We need the socket body of a suspension ball joint, bolted to the control arm. Zero is the ball's centre, z up along the stud.

Inside sits a plastic seat round a 27 mm ball: 31 mm across, from −14 to 5.8, narrowing above 2. Below it lies a steel cap, 32.4 x 2.5, which this part must hold for life and press against the seat. The stud's neck is 14.4 mm and needs 27° of tilt.

The arm's flat face lies at −8, with holes at (−21.5, 21.5), (17.5, 59.5) and (43, 11.5). M10 studs with a knurl of 11.08 mm mean diameter, its crests 0.2 mm higher, 6 long, are pressed in from above. A rubber boot, bead bore 33 and 6 high, must be held between 1 and 7.

The arm pushes 7 kN sideways. Salt water and stones. Annual quantity 200,000.

A thick socket and a wide thin plate in one piece suit a forging, and C45 is soft enough as forged for its rim to be rolled. The parting lies in the middle of the 7 mm plate, with 5° draft both ways. The corners between plate and socket have a 1.5 mm radius, above, below and at the plate's sides, since a die cannot keep a sharp corner and a crack can start there. The arm's edge must clear it. The plate has three lobes, one round each stud, and is no larger than that.

The socket is turned to 31 mm. A lip 3.7 mm thick holds the seat from above, with a 26 mm mouth, so the neck can lean about 29°. At the bottom a rim 1.5 mm thick is rolled over the cap once it presses on the seat.

The boot's groove is 34.8 mm across, which stretches the bead a little. It leaves 1.9 mm of wall beside the socket, the thinnest place above the plate. The stud holes are 11 mm. Round each, on the underside, three fine grooves are coined to bite into the arm. At the stud at (−21.5, 21.5) a full outer groove would come within 20.5 mm of the ball's axis, while the radius under the plate reaches out to 21.6 mm. There the groove stops just short of the radius, which it would otherwise notch, and loses about a tenth of its length. The piece is painted.

CAD program (CadQuery, mm):

```python
"""Joint housing."""

from math import radians, tan
import cadquery as cq

FORGE_DRAFT = 5
HOUSING_R, SOCKET_R, MOUTH_R, HOUSING_TOP = 20.5, 15.5, 13, 9.5
SOCKET_TOP, SOCKET_FLOOR, CONE_FROM, CONE = 5.8, -14, 2, 0.4  # the low top lets the stud tilt 27 degrees
CAP_R, CAP_T, RIM_T, RIM_IN, RIM_FOOT = 16.3, 2.5, 1.5, 14.3, -13
PLATE_TOP, PLATE_BOTTOM = -1, -8
PLATE_STUDS = [(-21.5, 21.5), (17.5, 59.5), (43, 11.5)]
PLATE = [(-14, -5, 3), (14, -5, 3), (53, 0, 10), (57, 21, 10), (24, 30, 16), (31, 69, 10), (9, 73, 10), (-3, 33, 16), (-47, 33, 11.5)]
GRIP_RINGS = (6.8, 8.1, 9.4)  # fine grooves that bite into the control arm; coined as the forging is trimmed
PLATE_BLEND = 1.5  # radius between plate and socket
GRIP_STOP = 21.65  # from the ball's axis: the grooves end here, short of that radius
KNURL_D = 11
COLLAR_R, BOOT_GROOVE = 18.3, (17.4, 1, 7)  # radius, from, to


def outline(corners):
    """A face with rounded corners."""
    sketch = cq.Sketch().polygon([c[:2] for c in corners + corners[:1]])
    for x, y, radius in corners:
        sketch = sketch.reset().vertices(cq.NearestToPointSelector((x, y, 0))).fillet(radius)
    return sketch.reset()


def turned(corners):
    """An outline of (radius, z), revolved."""
    return cq.Workplane("XZ").polyline(corners).close().revolve(360, (0, 0, 0), (0, 1, 0))


SOCKET_WALL = [(SOCKET_R, CONE_FROM), (SOCKET_R - CONE * (SOCKET_TOP - CONE_FROM), SOCKET_TOP)]
SOCKET = [(CAP_R, SOCKET_FLOOR), (SOCKET_R, SOCKET_FLOOR), *SOCKET_WALL, (MOUTH_R, SOCKET_TOP),
          (MOUTH_R, HOUSING_TOP - 1), (MOUTH_R + 1, HOUSING_TOP)]
COLLAR = [(COLLAR_R - 0.7, HOUSING_TOP), (COLLAR_R, HOUSING_TOP - 0.7), (COLLAR_R, BOOT_GROOVE[2]), (BOOT_GROOVE[0], BOOT_GROOVE[2]),
          (BOOT_GROOVE[0], BOOT_GROOVE[1]), (COLLAR_R, BOOT_GROOVE[1]), (COLLAR_R, PLATE_TOP + 1)]
CAP_AT = SOCKET_FLOOR - CAP_T
RIM = [(CAP_R + RIM_T, CAP_AT - RIM_T), (RIM_IN, CAP_AT - RIM_T), (RIM_IN, CAP_AT), (CAP_R, CAP_AT)]  # rolled over the cap

middle, slope = (PLATE_TOP + PLATE_BOTTOM) / 2, tan(radians(FORGE_DRAFT))

# The forging's upper half: a plan drawn up from the parting, with draft and rounded edges
plate = (
    cq.Workplane("XY", origin=(0, 0, middle))
    .placeSketch(outline(PLATE))
    .extrude(PLATE_TOP - middle, taper=FORGE_DRAFT)
    .faces(">Z").edges().fillet(1.2)
)

# and half the socket, rotated so that its seam lies clear of the plate
socket = turned([(0, middle), (HOUSING_R, middle), (HOUSING_R - 16 * slope, middle + 16), (0, middle + 16)])
socket = socket.rotate((0, 0, 0), (0, 0, 1), -90)

# The blend starts at the arc on the plate's top, the second largest, and runs on down the plate's sides
housing = (
    plate.union(socket)
    .edges(cq.selectors.RadiusNthSelector(-2)).fillet(PLATE_BLEND)
    .mirror("XY", (0, 0, middle), union=True)
)
for x, y in PLATE_STUDS:
    housing = housing.cut(
        cq.Workplane("XZ", origin=(x, y, PLATE_BOTTOM - 0.3))
        .pushPoints([(radius, 0) for radius in GRIP_RINGS])
        .circle(0.6)
        .revolve(360, (0, 0, 0), (0, 1, 0))
        .cut(cq.Workplane("XY").circle(GRIP_STOP).extrude(20, both=True))
    )

machined = (
    turned([*SOCKET, *COLLAR, (90, COLLAR[-1][1]), (90, RIM_FOOT), (CAP_R + RIM_T, RIM_FOOT), *RIM])
    .faces("<Z").edges(cq.selectors.RadiusNthSelector(-1)).fillet(RIM_T)
)
knurl_holes = cq.Workplane("XY").pushPoints(PLATE_STUDS).circle(KNURL_D / 2).extrude(15, both=True)

result = housing.intersect(machined).cut(knurl_holes)
```
